We need a corner joint between two square tubes in a robot vehicle's suspension arm: one tube is level, the other slopes down at 45° to a wheel. Both are 31.75 mm outside with a 25.4 mm bore, which as delivered may be 0.3 mm under size with rounded corners.

Datum is the point where the tubes' centre lines cross. Each tube ends squarely 14 mm from it. Each has 5.3 mm holes through both side walls, 6.75 and 20.25 mm from its end and 7 mm either side of its centre line. M5 screws come in from the left or the right, depending on the corner.

In a kerb drop the wheel may push up with 500 N, up to 79 mm beyond the datum and 124 mm to one side of the arm's plane. The joint must come apart on a bench when a tube is bent.

Four to a vehicle makes 400 a year, and one shape should serve all corners.

A joint that must come apart can't be welded, so it is a solid corner with a spigot for each tube. I mill it from 6061-T6 block; at 400 a year that avoids casting tools and still gives sharp, square shoulders for the tubes to seat on.

The spigots are 25.0 mm square with 1.5 mm corner radii, so they enter even a 25.1 mm bore. They are 26 mm long, which covers both rows of holes, and a 0.8 mm chamfer leads them in.

The M5 threads run right through. Screws can therefore enter from either side, and the piece is symmetrical about the arm's plane, so one shape fits all four corners.

Across a row of threads 15 mm of width is left. If 500 N at 124 mm sideways and at 79 + 34 = 113 mm along the arm both bent the spigot there, the stress would be 118,500 / 1,560 = 76 MPa.

Between the shoulders the outside continues the tubes' faces, with a 6.5 mm radius in the crook.

The model, in CadQuery:

```python
"""Elbow. Its origin is the bend, where the tubes' centre lines cross; y is up and z lies across the arm's plane.
One spigot points along -x into the level tube, the other 45 degrees below +x into the sloping one."""

import math
import cadquery as cq

TUBE = 31.75
TUBE_R = 1.5
ROW_PITCH = 13.5
ROW_SPAN = 14
ROWS = [ROW_PITCH * (k + 0.5) for k in range(3)]  # from a tube's end
BEND, ELBOW_ARM, ELBOW_R = 45, 14, 6.5  # the radius in the crook
SPIGOT, SPIGOT_L, SPIGOT_R, LEAD_IN = 25, 26, 1.5, 0.8  # it enters the raw tube even where the bore is 0.3 under size or has round corners
ARM_SCREWS = [(ELBOW_ARM + row, s * ROW_SPAN / 2) for row in ROWS[:2] for s in (1, -1)]  # along an elbow's arm
ARMS = (180, -BEND)

mitre = TUBE / 2 * math.tan(math.radians(BEND / 2))


def knee(reach):
    """The elbow's side view, with both arms that long."""
    c, s = math.cos(math.radians(BEND)), math.sin(math.radians(BEND))
    tip = [(reach * c + y * s, -reach * s + y * c) for y in (-TUBE / 2, TUBE / 2)]
    return (
        cq.Workplane("XY")
        .polyline([(-reach, TUBE / 2), (-reach, -TUBE / 2), (-mitre, -TUBE / 2), *tip, (mitre, TUBE / 2)])
        .close()
    )


elbow = (
    knee(ELBOW_ARM)
    .extrude(TUBE / 2, both=True)
    .edges("|Z")
    .edges(cq.selectors.NearestToPointSelector((-mitre, -TUBE / 2, 0)))
    .fillet(ELBOW_R)
    .edges("<Z or >Z")
    .filter(lambda e: e.Length() < TUBE - 1)
    .fillet(TUBE_R)  # its edges run on from the tubes'
)

screws = cq.Workplane("XY").pushPoints(ARM_SCREWS).circle(2.5).extrude(TUBE / 2, both=True)  # M5
spigot = (
    cq.Workplane("YZ", origin=(ELBOW_ARM, 0, 0))
    .rect(SPIGOT, SPIGOT)
    .extrude(SPIGOT_L)
    .edges("|X")
    .fillet(SPIGOT_R)
    .faces(">X")
    .edges()
    .chamfer(LEAD_IN)
    .cut(screws)
)

for arm in ARMS:
    elbow = elbow.union(spigot.rotate((0, 0, 0), (0, 0, 1), arm))

result = elbow
```
